Our pump housing has a threaded side port, and customers bring a KF 16 backing hose. Make the connection between them.

Take the port's flat Ø21 spotface as datum. It is sunk into the round Ø88 housing, which stands up to 2 mm proud of it. The M15 × 1 thread runs from 1.15 to 11.5 mm below it; above the thread is a recess, Ø18.8 × 1.15 mm, for an O-ring of 15 mm bore and 1.5 mm cord. Gas arrives from a Ø10 duct behind the thread. The KF 16 face belongs 12 mm out from the spotface: Ø30, 3 mm rim, 15° back, centring recess Ø17.2 × 2.5 mm. Leave room for the usual clamp behind it.

Somebody will pull the hose sideways with 150 N. Inside is rough vacuum. 1,200 a year, and it must be possible to tighten it without marking the flange.

Clamps bite and hoses get swapped, so the flange is 304 stainless, turned from bar in one piece with the thread.

For tightening I broach a hexagon, 10 mm across flats, through the threaded end. A key goes in from the flange side, so nothing outside is gripped. The hexagon is also the gas passage: its 87 mm² exceeds the duct's 79 mm². Outward of it the bore opens to 16 mm.

A Ø20 neck sits on the spotface and covers the O-ring recess; it leaves 7.7 mm to the flange's back. The housing beside the spotface takes up to 2 mm of that, so the clamp has 5.7 mm. A plain Ø15 collar, 1 mm long, is the O-ring's inner wall, followed by a thread relief of Ø13.8.

That relief is the weakest section. With the pull 15 mm away, 150 × 15 × 6.9 / 1,179 mm⁴ gives 13 MPa.

CAD program (CadQuery, mm):

```python
"""Foreline stub."""

import math
import cadquery as cq

FORE_FACE = 54
PORT_R = 42
PORT_D = 15
KF_R, KF_T, KF_RECESS_R, KF_RECESS, KF_BORE_R, KF_SLOPE = 15, 3, 8.6, 2.5, 8, math.tan(math.radians(15))  # KF 16


def kf_back(r):
    """Thickness of a KF 16 flange at radius r."""
    return KF_T + (KF_R - r) * KF_SLOPE


def band(r0, r1, z0, z1):
    return [(r0, z0), (r1, z0), (r1, z1), (r0, z1)]


def turned(profile):
    return cq.Workplane("XZ").polyline(profile).close().revolve(360, (0, 0), (0, 1))


STUB_L, STUB_NECK_R, STUB_THREAD, STUB_KEY, STUB_KEY_TOP = FORE_FACE - PORT_R, 10, 10, 10, 2
STUB_OUT = [(PORT_D / 2 - 0.7, -STUB_THREAD), (PORT_D / 2, 0.7 - STUB_THREAD), (PORT_D / 2, 0), (STUB_NECK_R, 0),
            (STUB_NECK_R, STUB_L - kf_back(STUB_NECK_R)), (KF_R, STUB_L - KF_T), (KF_R, STUB_L)]
STUB_IN = [(KF_RECESS_R, STUB_L), (KF_RECESS_R, STUB_L - KF_RECESS), (KF_BORE_R, STUB_L - KF_RECESS)]
PORT_RELIEF = band(PORT_D / 2 - 0.6, PORT_D / 2, -3, -1)  # the plain collar behind it is the O-ring's inner wall

stub = turned(STUB_OUT + STUB_IN + [(KF_BORE_R, STUB_KEY_TOP), (0, STUB_KEY_TOP), (0, -STUB_THREAD)])
stub = stub.cut(turned(PORT_RELIEF))

# the passage takes a hexagon key
key = cq.Workplane("XY").polygon(6, STUB_KEY / math.cos(math.pi / 6)).extrude(STUB_L, both=True)
stub = stub.cut(key)

result = stub
```
